A folding two-blade propeller turns at up to 4,600 rpm on a spraying drone. Its blades swing on bolts held below by the hub and above by this part.

Take the rotor's axis and the hub's top face, z = 0, as datum.

- Blade bolts: 8 mm shoulders (f9) at x = ±26, ending at z = 5 under 13 mm heads. Their holes must lie within 0.03 mm of place.
- Pull at full speed: 1,350 N outward at each bolt.
- Four M4 cap screws hold it, at radius 15.5 mm, at 70°, 110°, 250° and 290°. Their heads, 7 mm across and 4 high, bear at z = 5.
- It rests on the hub's middle, 20 mm wide along x and 44 mm long.
- Must run in balance; spray and dust.
- 600 a year.

The 0.03 mm on the bolt holes decides the process: both are bored in one set-up on a mill, to H8. Aluminium 6061-T6 keeps the spinning mass low.

The plate is 5 mm thick because that is where the bolts' shoulders end. Each ear is 20 mm wide round an 8 mm hole, so 6 mm is left on each side. The pull gives 1,350 / (2 × 6 × 5) = 23 MPa there, and 34 MPa of pressure in the hole. The ears blend into the 44 mm round middle with 5.5 mm radii, to keep sharp corners out of the load's path.

Over the hub's middle the cap rises to 9 mm, and the screw heads sink flush into it. There is a 14 mm hole in the centre. The whole shape is the same after half a turn, so it balances by itself.

CAD program (build123d, mm):

```python
"""Hub cap."""

import math
from build123d import *

CLEAR = {3: 3.4, 4: 4.5, 5: 5.5, 6: 6.6, 8: 9}  # clearance holes, by thread
PIVOT_R = 26
PIVOT_D = 8
HUB_D = 44
HUB_EAR_W = 20
HUB_POST_W = 20
HUB_SCREW_R, HUB_SCREW_ANGLES = 15.5, (70, 110, 250, 290)
HUB_CAP_T, HUB_CAP_H, HUB_CAP_HOLE, HUB_CAP_SINK, HUB_BLEND = 5, 9, 14, 7.5, 5.5


def polar(r, angle):
    return r * math.cos(math.radians(angle)), r * math.sin(math.radians(angle))


def hub_outline():
    with BuildSketch() as outline:
        Circle(HUB_D / 2)
        SlotCenterToCenter(2 * PIVOT_R, HUB_EAR_W)
        fillet(outline.vertices().filter_by(lambda v: abs(math.hypot(v.X, v.Y) - HUB_D / 2) < 0.01 and abs(v.Y) > 1), HUB_BLEND)
    return outline.sketch


def hub_post():
    with BuildSketch() as outline:
        Circle(HUB_D / 2)
        Rectangle(HUB_POST_W, 2 * HUB_D, mode=Mode.INTERSECT)
    return outline.sketch


HUB_SCREWS, PIVOTS = [polar(HUB_SCREW_R, angle) for angle in HUB_SCREW_ANGLES], [(PIVOT_R, 0), (-PIVOT_R, 0)]

with BuildPart() as cap:
    extrude(hub_outline(), HUB_CAP_T)
    extrude(hub_post(), HUB_CAP_H)
    Hole(HUB_CAP_HOLE / 2)
    with Locations(*[(x, y, HUB_CAP_H) for x, y in HUB_SCREWS]):
        CounterBoreHole(CLEAR[4] / 2, HUB_CAP_SINK / 2, HUB_CAP_H - HUB_CAP_T)
    with Locations(*PIVOTS):
        Hole(PIVOT_D / 2)  # H8

result = cap.part
```
